Background: a toy dinosaur has small forearms that a child poses by hand. This is the left one. Its pivot runs crosswise under the chest; distances are from the toy's middle plane, outward.

Requirements:
- The body holds the pivot in a springy plastic fork that opens downward, from 1.2 to 4.2 mm. The fork's seat is 2.52 mm across and its mouth 2.34 mm.
- The arm snaps in from below, stays in any pose by friction, and cannot slide out sideways.
- The right arm's pivot begins just beyond the middle plane, so nothing may cross it.
- From hanging, it swings at least 100 degrees forward and 15 back. Folded forward, it may enter a pocket in the body that is open out to 9.7 mm.
- It should read as a short bent forelimb with claws, 10 to 14 mm long from the pivot.
- No sharp points: the user is eight years old.

The fork supplies the spring, so the arm itself can be one solid ABS moulding. A 2.6 mm pin spreads the 2.52 mm seat by 0.08 mm, and that pinch holds the pose.

A flange 4.2 mm across, from 0.25 to 1.05 mm, stands on the fork's inner side, and the arm's own shoulder at 4.4 mm on the outer side. Between them the arm floats 0.35 mm and cannot slide out. The arm can slide 0.2 mm inward before its shoulder meets the fork. A flange that started only 0.05 mm from the middle plane would then cross it by 0.15 mm and could rub on the right arm's. So the flange starts at 0.25 mm: it is 0.8 mm thick and always stays at least 0.05 mm short of the plane.

The upper arm is 3 mm thick and the forearm 4.6 mm. The forearm's outer face lies at 9 mm, which leaves 0.7 mm to the pocket's wall when the arm is folded. The claw reaches 11.7 mm from the pivot. A 0.3 mm chamfer runs round the forearm's visible face. It does not blunt the claw's inner side, where a plain tip would end in a sharp corner of 74 degrees. So both corners of the tip have a 0.5 mm radius through the full thickness; the claw still reaches 11.7 mm.

The model, in CadQuery:

```python
"""Left arm."""

import cadquery as cq

LEAD_IN = 0.3  # chamfers
ARM_PIN_D = 2.6
UPPER_ARM = [(-1.9, 2, 1.8), (-1.9, -1.2), (-0.3, -4.6), (3.2, -4.6), (1.9, 2, 1.8)]
FOREARM = [(-0.4, -3), (-4.6, -7.6), (-4.8, -10.6, 0.5), (-3.5, -11.2, 0.5), (-3.2, -9.2), (0.4, -9.9, 1), (3.8, -5.3, 0.8), (3, -4.4)]  # the claw's tip is blunt
ARM_Z, UPPER_ARM_Z, FOREARM_Z, ARM_FLANGE_D, ARM_FLANGE = 4.4, 7.4, 9, 4.2, (0.25, 1.05)  # the arm slides 0.2 inward, and stays short of the middle plane


def prism(corners, z0, z1):
    """An outline at z0, carried to z1; a corner's third number is its radius."""
    body = cq.Workplane("XY", origin=(0, 0, z0)).polyline([c[:2] for c in corners]).close().extrude(z1 - z0)
    for x, y, radius in (c for c in corners if len(c) == 3):
        body = body.edges("|Z").edges(cq.selectors.NearestToPointSelector((x, y, (z0 + z1) / 2))).fillet(radius)
    return body


def make_left_arm():
    forearm = prism(FOREARM, ARM_Z, FOREARM_Z).faces(">Z").edges().chamfer(LEAD_IN)
    upper_arm = prism(UPPER_ARM, ARM_Z, UPPER_ARM_Z)
    flange = cq.Workplane("XY", origin=(0, 0, ARM_FLANGE[0])).circle(ARM_FLANGE_D / 2).extrude(ARM_FLANGE[1] - ARM_FLANGE[0])
    pin = cq.Workplane("XY", origin=(0, 0, ARM_FLANGE[1])).circle(ARM_PIN_D / 2).extrude(ARM_Z - ARM_FLANGE[1])
    return forearm.union(upper_arm).union(pin).union(flange)


result = make_left_arm()
```
